Inside a bench shaker, a support must hold the control board and its display, about 0.1 kg together, behind a panel that slopes at 42° through y −94, z 103 (bench z 0, x from the middle). The board's back lies 25.2 mm behind the panel's face, with holes for M3 at x ±54, 0.5 and 29.5 mm up the slope from that point; plugs and tall components stand on its back, above and below a low strip across its middle, and the plugs are fitted after assembly. The support stands on four bosses of the plastic base, with tops at z 18 and 2.3 mm holes at x ±75, y −68 and −50, and straddles a power supply that fills x ±52, y −112 to −50, up to z 55. The case walls are at x ±94, the unit vibrates at up to 2,000 rpm, and 1,500 are built a year.

The board sits high and tilted, with a power supply in the way below, so I bridge the supply with one piece of bent sheet. It is 1.5 mm galvanised steel, laser-cut and folded with four right-angled bends; at 1,500 a year a press tool would not pay.

The top lies parallel to the panel and is cut to an H. Two 15 mm rails carry the board, and a 12 mm bar joins them along the low strip, which leaves the plugs and tall components free on both sides. Four 4.2 mm holes take clinched standoffs 10 mm long, so the board stands 8.5 mm clear of the sheet. The holes end 6.9 mm from the bends, where the sheet stays flat.

The legs are about 33 mm wide and pass the supply with 12.5 mm to spare on each side. Their feet turn outward, so the screws can be driven straight down beside the top. Because the top slopes, the bend lines are slanted in the flat sheet.

CAD program (CadQuery, mm):

```python
"""Bracket."""

import math
import cadquery as cq

SLOPE, PANEL_Y, PANEL_Z = 42, -94, 103  # the key panel's angle and a point on it
BOSS_TOP = 18
WINDOW_Y = 15
DISPLAY_Z = -15.2
DISPLAY_GAP = 8
STANDOFF = 10
DISPLAY_HOLES = [(x, WINDOW_Y + y) for x in (-54, 54) for y in (-14.5, 14.5)]
BOARD_T = 2
BOARD_Z = DISPLAY_Z - DISPLAY_GAP - BOARD_T
SHEET, BEND_R, CLINCH_D = 1.5, 1.5, 4.2
BRACKET_HALF, BRACKET_ENDS, BRACKET_BAR, BRACKET_FOOT = 63, (-7, 37), 11, 16
BRACKET_Z = BOARD_Z - STANDOFF
BRACKET_SCREWS = [(x, y) for x in (-75, 75) for y in (-68, -50)]
PANEL = cq.Plane(
    (0, PANEL_Y, PANEL_Z),
    (1, 0, 0),
    (0, -math.sin(math.radians(SLOPE)), math.cos(math.radians(SLOPE))),
)


def bracket_top():
    """An H: two rails and a bar between the plugs and the tall parts."""
    low, high = BRACKET_ENDS
    base = cq.Workplane("XY", origin=(0, 0, BRACKET_Z))
    windows = (
        base.pushPoints([(0, BRACKET_BAR + 26), (0, BRACKET_BAR - 26)])
        .rect(96, 40)
        .extrude(SHEET)
        .edges("|Z")
        .fillet(3)
    )
    holes = base.pushPoints(DISPLAY_HOLES).circle(CLINCH_D / 2).extrude(SHEET)
    return (
        base.center(0, (low + high) / 2)
        .rect(2 * BRACKET_HALF, high - low)
        .extrude(SHEET)
        .cut(windows)
        .cut(holes)
    )


def bracket_knees():
    """Where the bend under each end of a rail runs into the leg."""
    return [PANEL.toWorldCoords((0, y, BRACKET_Z - BEND_R)) for y in BRACKET_ENDS]


def quarter(plane, length):
    """A right-angled bend in the first quadrant of the plane."""
    quadrant = cq.Workplane(plane).rect(10, 10, centered=False).extrude(length)
    return (
        cq.Workplane(plane)
        .circle(BEND_R + SHEET)
        .circle(BEND_R)
        .extrude(length)
        .intersect(quadrant)
    )


a, b = bracket_knees()
inside, sole = BRACKET_HALF + BEND_R, BOSS_TOP
heel = cq.Vector(inside + SHEET + BEND_R, b.y, sole + SHEET + BEND_R)

knee = quarter(
    cq.Plane(b + cq.Vector(BRACKET_HALF, 0, 0), (1, 0, 0), -PANEL.yDir),
    BRACKET_ENDS[1] - BRACKET_ENDS[0],
)
leg = (
    cq.Workplane("YZ")
    .workplane(offset=inside)
    .polyline([(a.y, heel.z), (b.y, heel.z), (b.y, b.z), (a.y, a.z)])
    .close()
    .extrude(SHEET)
)
ankle = quarter(cq.Plane(heel, (-1, 0, 0), (0, -1, 0)), b.y - a.y)
foot = cq.Workplane("XY", origin=(heel.x, a.y, sole)).box(
    BRACKET_FOOT - BEND_R, b.y - a.y, SHEET, centered=False
)
screws = (
    cq.Workplane("XY", origin=(0, 0, sole))
    .pushPoints(BRACKET_SCREWS)
    .circle(1.7)
    .extrude(SHEET)
)
top = cq.Workplane(obj=bracket_top().val().moved(cq.Location(PANEL)))

result = (
    knee.union(leg)
    .union(ankle)
    .union(foot)
    .cut(screws)
    .mirror("YZ", union=True)
    .union(top)
)
```
